A short conductor has to join a transformer's neutral link to its neutral terminal. Both are aluminium, and both joints are welded.

Datum: the back face of the terminal and the underside of the link.
- The link is a flat bar, 32 mm wide and 4.76 mm thick. It runs parallel to the terminal's face, from 23 to 55 mm behind it, and ends 16 mm past the terminal's centre.
- The terminal is an upright plate, 50 mm wide, whose top is 40 mm above the datum.
- An insulating bar lies 25 mm below the datum, directly behind the terminal.
- Current is up to 208 A continuous, in warm air, and a 5.8 kA fault for 2 s.
- The joint to the link is made on the bench, the one to the terminal in place, from above.
- 1,500 a year.

Two flat faces at right angles call for an angle: one leg under the link, one up the terminal's back. I bend it from the same kind of bus bar as the link, 32 x 4.76 mm. That is 152 mm², so 208 A makes 1.4 A/mm², and no extra stock is needed.

Soft aluminium 1350 conducts best and bends without cracking at a 12 mm inside radius, 2.5 times its thickness. The bend ends 6 mm short of the link, so the flat leg lies fully against it for 25 mm.

Both ends stop 7 mm short of the neighbour's edge. That leaves a step on link and terminal where a fillet weld can sit. The upright leg ends 33 mm above the link's underside.

The bar is sawn to length and bent once. Its edges are rounded by 0.8 mm, and it stays untinned, since tin would spoil the welds.

CAD program (OpenSCAD, mm):

```openscad
// Neutral lead. x = 0 is the terminal's centre and y = 0 its back face.
// z = 0 is the lead's own underside, 4.76 mm below the link's underside, the brief's datum.

$fn = 96;

BUS = 4.76;  // thickness of the bus bar, which has rounded edges
BUS_R = 12;
BUS_EDGE = 0.8;
BAR_T = 25;
BAR_Y = 160;
FACE_Y = BAR_Y + BAR_T;
WELD_LAND = 7;
LEAD_W = 32;
LEAD_TURN_UP = 38;
LINK_Y = 130;

middle_r = BUS_R + BUS / 2;
bend_y = -BUS / 2 - middle_r;
bend_z = BUS / 2 + middle_r;
foot = bend_y - (LINK_Y + WELD_LAND - FACE_Y);
upright = LEAD_TURN_UP - bend_z;
eps = 0.01;

// Section of the bar, with the bend's axis on x = 0
module section() {
    translate([middle_r, 0])
        offset(r = BUS_EDGE)
            square([BUS - 2 * BUS_EDGE, LEAD_W - 2 * BUS_EDGE], center = true);
}

module bar() {
    translate([0, bend_y, bend_z])
        rotate([0, 90, 0]) {
            // foot, which runs into the bend by eps
            translate([0, eps, 0])
                rotate([90, 0, 0])
                    linear_extrude(height = foot + eps)
                        section();

            // bend
            rotate_extrude(angle = 90)
                section();

            // upright, which runs into the bend by eps
            rotate([0, 0, 90])
                translate([0, -eps, 0])
                    rotate([-90, 0, 0])
                        linear_extrude(height = upright + eps)
                            section();
        }
}

bar();
```
